We need a reversible pawl for a lever ratchet. It pushes a wheel one way, and after a flick of the thumb the other way. On the return stroke it must click over the teeth.

The wheel is 55 mm across, with 13 square gaps, 6 mm wide and cut down to a radius of 23 mm. The pawl rocks on an 11.92 mm pin, 40 mm from the wheel's axis, between cheeks 21 mm apart. A sprung plunger, 7.8 mm across with a round end, points at the pin, square to the line from pin to wheel. It can reach to 25.5 mm from the pin's axis and gives way by 4 mm; it must hold the pawl in either working position. The push at full load is 12 kN. Oil is scarce and grit is not. 3,000 a year.

Two directions ask for two equal noses, one to each side of the pin, and a tail that the plunger can hold on either flank. The pawl rocks 12° each way from its middle position.

Each nose is a wedge, about 5 mm wide where it enters the gap, and its rounded tip stops about 1 mm off the floor. The square flank pushes; the sloped back rides out over the teeth on the return. The tail is a blunt point, 29 mm from the pin. Rocking it past the plunger pushes that back about 3 mm, inside its 4 mm, and then the other flank is held.

The eye swells toward the wheel until it clears the teeth by 0.6 mm. That leaves about 6 mm of wall between the 12 mm bore and the wheel, the most that fits. Behind the bore the wall is about 5 mm; the push bears on the nose's side of the bore, not there. The pawl is 20 mm thick, nearly the full gap, to spread the 12 kN.

One outline through the whole thickness, with rounded inside corners, suits forging and a milling cutter. It is 16MnCr5, with the bore reamed, and case-hardened for the noses and tail.

The model, in FreeCAD:

```python
"""Pawl."""

import math
import FreeCAD as App
import Part
from FreeCAD import Vector

WHEEL_R = 27.5
WHEEL_TEETH = 13
NOTCH_W = 6
NOTCH_ROOT = 23
PIVOT_R = 40
PIN_D = 12
PAWL_W, TOOTH = 20, 360 / WHEEL_TEETH
ROCK, SLACK, TAIL, TAIL_ANGLE = 12, 2, 29, 48
PAWL_EYE_R = PIVOT_R - WHEEL_R - 0.5  # the pawl's eye just clears the teeth
NOSE_ANGLE = 1.5 * TOOTH - SLACK


def turn(v, angle):
    a = math.radians(angle)
    return Vector(v.x * math.cos(a) - v.y * math.sin(a), v.x * math.sin(a) + v.y * math.cos(a), 0)


def polar(r, angle):
    return turn(Vector(r, 0, 0), angle)


def outline(points):
    """A face through corners (x, y, radius)."""
    corners = [Vector(x, y, 0) for x, y, _ in points]
    arcs = []
    for i, (_, _, size) in enumerate(points):
        corner = corners[i]
        back = (corners[i - 1] - corner).normalize()
        ahead = (corners[(i + 1) % len(corners)] - corner).normalize()
        half = back.getAngle(ahead) / 2
        reach = size / math.tan(half)
        middle = corner + (back + ahead).normalize() * (size / math.sin(half) - size)
        arcs.append((corner + back * reach, middle, corner + ahead * reach))

    edges = []
    for i, (start, middle, end) in enumerate(arcs):
        edges.append(Part.LineSegment(arcs[i - 1][2], start).toShape())
        edges.append(Part.Arc(start, middle, end).toShape())
    return Part.Face(Part.Wire(edges))


def pawl_outline():
    """In mid position about the pivot: a nose to each side of the wheel, and a pointed tail toward the plunger."""
    def nose(across, out, slack=0):
        return turn(turn(Vector(across, -out, 0), -NOSE_ANGLE - slack) + Vector(0, PIVOT_R, 0), ROCK)

    half, hub, hollow = NOTCH_W / 2 - 0.02, 10, 3.2
    tip, tooth = nose(-half, NOTCH_ROOT - 0.1), nose(half, math.sqrt(WHEEL_R ** 2 - half ** 2), SLACK)
    valley, chin, heel, flank = tip + (tooth - tip) * 1.45, nose(-half, WHEEL_R + 5.5), nose(-1.5, 38), polar(7.5, TAIL_ANGLE)
    return outline([(TAIL, 0, 1), (TAIL - flank.x, flank.y, hollow), (-chin.x, chin.y, 1), (-tip.x, tip.y, 1), (-valley.x, valley.y, hollow),
                    (hub, hub + 0.5, 30), (0, PAWL_EYE_R, hub), (-hub, hub + 0.5, 30),
                    (valley.x, valley.y, hollow), (tip.x, tip.y, 1), (chin.x, chin.y, 3), (heel.x, heel.y, 2), (-3, -hub - 1.5, hub), (TAIL - 1.4 * flank.x, -1.4 * flank.y, 4)])


base = Vector(0, 0, -PAWL_W / 2)
body = pawl_outline().translated(base).extrude(Vector(0, 0, PAWL_W))
result = body.cut(Part.makeCylinder(PIN_D / 2, PAWL_W, base))
Part.show(result)
```
